- Job: in a 690 V vacuum interrupter, keep the arc's metal vapour off the inside of the ceramic ring.
- Heights run from the upper copper cup's edge, up positive; all coaxial.
- Upper cup, which carries the part: bore 51.4 mm up to +8 mm, then a shoulder to 50 mm. The lowest 4 mm of this thin rim must stay free to yield as the braze cools.
- Ceramic ring: bore 48 mm, from 0 to −12 mm. Do not touch it.
- Contacts: 32 mm across, meeting at +7.5 mm; the lower drops 2.5 mm.
- Bellows hood: 37.5 mm across, from −5 to −24 mm, moving with the lower contact.
- Lower cup: bore 51.4 mm from −12 to −20 mm, then 50 mm.
- Hood and lower cup are at the other potential when open; keep more than 2.5 mm from both.
- Vacuum for life, after furnace brazing.
- 12,000 a year.

The ceramic must be hidden from the arc by something that only the upper cup holds. I use a stepped tube. Its 51.2 mm collar seats against the cup's shoulder and is 4 mm high, so the lowest 4 mm of the rim stays free. The step closes the way down behind the tube.

Between hood and ceramic there is (48 − 37.5) / 2 = 5.25 mm. A tube 44 mm outside with a 0.5 mm wall splits this into 2.75 mm to the hood and 2 mm to the ceramic. 

The part is 28 mm high and ends 8 mm below the ceramic, so vapour leaving the tube would have to turn back upwards to reach it. The lower cup is still 3 mm away.

304L withstands the furnace and draws well. At 12,000 a year I draw it as a cup and trim both ends, with 1 mm inside radii at the bends.

The part in FreeCAD (millimetres):

```python
"""Vapour shield. Its collar seats in the upper cup's rim, round the arc; its tube hangs through the ceramic and keeps it clean.

z = 0 is the tube's lower end, 20 mm below the upper cup's edge."""

import math

import FreeCAD as App
import Part
from FreeCAD import Vector

BRAZE_GAP = 0.2  # on the diameter
CUP_D = 53
RIM_T = 0.8
RIM_BORE = CUP_D - 2 * RIM_T
SHIELD_T, SHIELD_R = 0.5, 1
SHIELD_D, SHIELD_H, SHIELD_COLLAR_H = 44, 28, 4  # vapour shield
SHIELD_COLLAR_D = RIM_BORE - BRAZE_GAP


def turned(outline, radii=()):
    """Revolves an (r, z) outline about z; radii lists (corner, radius)."""
    points = [Vector(x, 0, z) for x, z in outline]
    radii = dict(radii)
    corners = []
    for i, p in enumerate(points):
        if i not in radii:
            corners.append([p])
            continue
        radius = radii[i]
        back = (points[i - 1] - p).normalize()
        ahead = (points[(i + 1) % len(points)] - p).normalize()
        half = back.getAngle(ahead) / 2
        start = p + back * (radius / math.tan(half))
        middle = p + (back + ahead).normalize() * (radius / math.sin(half) - radius)
        end = p + ahead * (radius / math.tan(half))
        corners.append([start, middle, end])
    edges = []
    for i, corner in enumerate(corners):
        edges.append(Part.LineSegment(corners[i - 1][-1], corner[0]).toShape())
        if len(corner) == 3:
            edges.append(Part.Arc(*corner).toShape())
    section = Part.Face(Part.Wire(edges))
    return section.revolve(Vector(0, 0, 0), Vector(0, 0, 1), 360)


r, t, collar, step = SHIELD_D / 2, SHIELD_T, SHIELD_COLLAR_D / 2, SHIELD_H - SHIELD_COLLAR_H

result = turned([(r, 0), (r, step), (collar, step), (collar, SHIELD_H), (collar - t, SHIELD_H), (collar - t, step + t),
                 (r - t, step + t), (r - t, 0)],
                [(1, SHIELD_R), (2, SHIELD_R + t), (5, SHIELD_R), (6, SHIELD_R + t)])
Part.show(result)
```
